The terminal box of an alternator sits astride its round barrel. This panel closes one of the two sides that run along the shaft, and lets an electrician work inside without taking the box apart.

Heights are above the shaft's axis, lengths from the panel's middle.
- The outer face stands 340 mm from the shaft's vertical plane.
- The barrel below has a radius of 314 mm. The box ends at height 140 mm, and no gap there may pass a 12 mm finger.
- The lid rests at 588 mm.
- The end walls' outer faces are 565 mm apart. Their M5 nuts lie 12 mm in from each end, at 166, 297, 428 and 559 mm.
- A screwed plate, 504 x 244 mm, covers the access. Its M5 nuts lie behind the panel at 0 and ±233 mm, at heights 330 and 552 mm.
- Sheltered outdoor air; vibration at 25 and 50 Hz.
- 1,000 a year.

This is a sheet with one fold. I take 2 mm DC01, laser-cut, folded and powder-coated; the cut edges are brushed first, since coating is thin on a sharp edge.

The fold is the sill at the bottom. It runs inward by 54 mm, to 286 mm from the middle. At that height the barrel is 281 mm wide on each side, so a gap of 5 mm remains: too small for a finger, and wide enough for a panel that isn't quite straight. The sill also stiffens the long lower edge.

The access opening is as large as the plate's screws allow, 440 x 190 mm, with 10 mm corners. It leaves 16 mm to the screw rows above and below, and 13 mm at the sides. The plate laps it by at least 27 mm all round.

All screw holes are 6 mm for M5, because folded neighbours never agree to a tenth.

The part in CadQuery (millimetres):

```python
"""Side panel: y is the height above the shaft's axis; the outer face is z = 0, and +z points away from the shaft."""

import cadquery as cq

LOOSE = {5: 6, 6: 7}  # in folded and rolled covers
PANEL_SCREW_M = 5
BOX_L = 565
BOX_LOW_Z = 140
BOX_TOP_Z = 590
SHEET = 2
PANEL_TOP_Z = BOX_TOP_Z - SHEET
SILL_W = 54
CORNER_SCREW_IN, CORNER_SCREW_ZS = 12, [166 + 131 * k for k in range(4)]
PLATE_SCREW_PITCH = 233
PLATE_SCREW_ZS = (330, 552)
PLATE_Z = sum(PLATE_SCREW_ZS) / 2
OPENING_L, OPENING_H = 440, 190


def angle_section(along_u, along_v, t, plane):
    """A folded L, its heel at the origin, bent at a radius of one thickness."""
    return (
        cq.Workplane(plane)
        .moveTo(0, along_v)
        .lineTo(0, 2 * t)
        .tangentArcPoint((2 * t, 0), relative=False)
        .lineTo(along_u, 0)
        .lineTo(along_u, t)
        .lineTo(2 * t, t)
        .tangentArcPoint((t, 2 * t), relative=False)
        .lineTo(t, along_v)
        .close()
    )


heel = cq.Plane(origin=(0, BOX_LOW_Z, 0), xDir=(0, 0, -1), normal=(1, 0, 0))
panel = angle_section(SILL_W, PANEL_TOP_Z - BOX_LOW_Z, SHEET, heel).extrude(BOX_L / 2, both=True)

opening = (
    cq.Workplane("XY", origin=(0, PLATE_Z, 0))
    .rect(OPENING_L, OPENING_H)
    .extrude(-SHEET)
    .edges("|Z")
    .fillet(10)
)

corner_screws = [(side * (BOX_L / 2 - CORNER_SCREW_IN), z) for side in (-1, 1) for z in CORNER_SCREW_ZS]
plate_screws = [(PLATE_SCREW_PITCH * k, z) for k in (-1, 0, 1) for z in PLATE_SCREW_ZS]
screw_holes = (
    cq.Workplane("XY")
    .pushPoints(corner_screws + plate_screws)
    .circle(LOOSE[PANEL_SCREW_M] / 2)
    .extrude(-SHEET)
)

result = panel.cut(opening).cut(screw_holes)
```
